Background: a boom luffs on a 50 mm pin, made 0.1 mm under size, at the top of a column. The part wanted holds the pin's two bushes.

- Column: two plates, outer faces 150 mm apart, to which the part is fixed for good.
- Boom: two cheeks whose inner faces are 180 mm apart; they swing ±60° beside the part.
- Bushes: bronze, for a 60 mm seat, 50 mm long, each with an end rim 76 mm across and 3 mm thick that runs against a cheek.
- Load on the pin: up to 62 kN.
- Grease must reach both bushes from one M6 nipple at the column's rear.
- Wet, gritty surroundings; 40 a year.

A thick tube across the column does the job: S355, turned to 88 mm outside and 60 mm inside, and welded into both plates. The 14 mm wall keeps the seat stiff, and its end face backs the whole 76 mm rim of each bush.

The length follows from the cheeks: 180 mm less two 3 mm rims and 1 mm of total float gives 173 mm. The tube thus stands 11.5 mm out of each column plate, which is room for a weld all round.

Between the bushes, 73 mm of the bore stays empty and stores grease. One M6 hole at mid-length fills it, and feeds both bushes from the inside, so old grease is pushed outward with the grit. Pressure on the bronze is 62 kN / (2 × 50 × 50 mm²) = 12 MPa. Edges are chamfered 1 mm so that the bushes start straight when pressed in. The column welds lie over the seats and draw them in, so the seats are honed back to 60 mm after welding. Pressing closes the bushes a little as well; both are then honed in one line to 50 mm, so that the pin goes through freely.

CAD program (CadQuery, mm):

```python
"""Head boss."""

import cadquery as cq

LEAD_IN = 1
HEAD_BOSS_D = 88
HEAD_BOSS_L = 173
HEAD_SEAT = 60


def sleeve(outer, bore, length, edge=LEAD_IN):
    """A tube with all four edges chamfered."""
    return (
        cq.Workplane("XY")
        .circle(outer / 2)
        .circle(bore / 2)
        .extrude(length)
        .edges("%CIRCLE")
        .chamfer(edge)
    )


def greased_boss(d, seat, length):
    """The M6 hole takes a nipple that fills the room between the two bushes."""
    nipple_hole = cq.Workplane("YZ", origin=(0, 0, length / 2)).circle(6 / 2).extrude(d / 2)
    return sleeve(d, seat, length).cut(nipple_hole)


result = greased_boss(HEAD_BOSS_D, HEAD_SEAT, HEAD_BOSS_L)
```
